Extruded profiles with 60 mm legs frame a van's box, but all three stop 60 mm short of each roof corner, and this part closes the front right corner and, turned half round, the rear left one. From the box's theoretical corner, the lengthwise roof profile offers two holes for 4.8 mm tapping screws in its side, 100 and 205 mm along and 14 mm below the top; at the front, a nose panel's edge stands 2.5 mm ahead of the box face. It carries no load but must shed rain, survive sun and −10 to +40 °C, and look like part of the bodywork; 200 are needed a year.

Three faces meet here, with steps on the inside and a long tail on one side. At 200 a year a mould would pay back slowly, so I print the cap in PA12 and paint it.

Outside the box it is 2 mm thick, which slips under the nose panel's 2.5 mm with half a millimetre left. In the open corner, where no profile backs it, a second 2 mm layer lies inside and makes the wall 4 mm. That layer ends at 59.7 mm on every side, so it drops between the profile ends with 0.3 mm of play and locates the cap.

Along the roof the cap runs 225 mm, which takes it past both screw holes. Downward it reaches 72 mm and laps the upright profile by 12 mm, so water runs over the joint. It doesn't lap the crosswise roof profile: there the outer layer ends at 59.7 mm too, which leaves a 0.3 mm slot for 60 mm lengthwise on the roof and 60 mm down the end face. Left open, it would let rain in, so once the cap is screwed on, I have a 3 mm bead of polyurethane sealant run along the slot and smoothed into the step where the cap's edge stands 2 mm above the profile. It must not rise above that edge, or it would foul the nose panel. At its inner end on the roof the bead goes on down to the roof panel, 3 mm below the profiles' tops: the two roof profiles touch there only at their corners, and standing rain would seep through. Laid before the cap drops in, the bead would be scraped off. The two 5.5 mm holes leave the screws some play. The three edges at the corner are rounded 5 mm, which leaves only about 0.8 mm of wall along the rounding where the second layer has ended.

CAD program (CadQuery, mm):

```python
"""Mirrored corner cap."""

import cadquery as cq

LEG = 60
LEG_T = 3
PANEL = 25
HOLLOW = LEG_T + PANEL
CAP_L, CAP_H, CAP_T, CAP_SCREWS = 225, 72, 2, (100, 205)
CLEAR = {3: 3.4, 4: 4.5, 5: 5.5, 6: 6.6, 8: 9, 10: 11, 12: 12.5}


def block(xs, ys, zs):
    """A block between limits."""
    (x0, x1), (y0, y1), (z0, z1) = xs, ys, zs
    return cq.Workplane("XY", origin=(x0, y0, z0)).box(x1 - x0, y1 - y0, z1 - z0, centered=False)


def make_corner_cap():
    """For the front left and rear right corners; the box's corner is the origin."""
    return (
        block((0.3 - LEG, CAP_T), (-CAP_T, CAP_L), (-CAP_H, CAP_T))  # the slot left at the crosswise profile is sealed with polyurethane after fitting
        .edges("(>X and <Y) or (>X and >Z) or (<Y and >Z)")
        .fillet(5)
        .cut(block((-CAP_H, 0), (LEG - 0.3, CAP_L), (-CAP_H, 0)))
        .cut(block((-CAP_H, 0), (0, CAP_L), (-CAP_H, 0.3 - LEG)))
        .cut(block((-CAP_H, -CAP_T), (CAP_T, CAP_L), (-CAP_H, -CAP_T)))
        .copyWorkplane(cq.Workplane("YZ"))
        .pushPoints([(d, -HOLLOW / 2) for d in CAP_SCREWS])
        .circle(CLEAR[5] / 2)
        .cutBlind(CAP_T)
    )


def make_mirrored_corner_cap():
    return make_corner_cap().mirror("YZ")


result = make_mirrored_corner_cap()
```
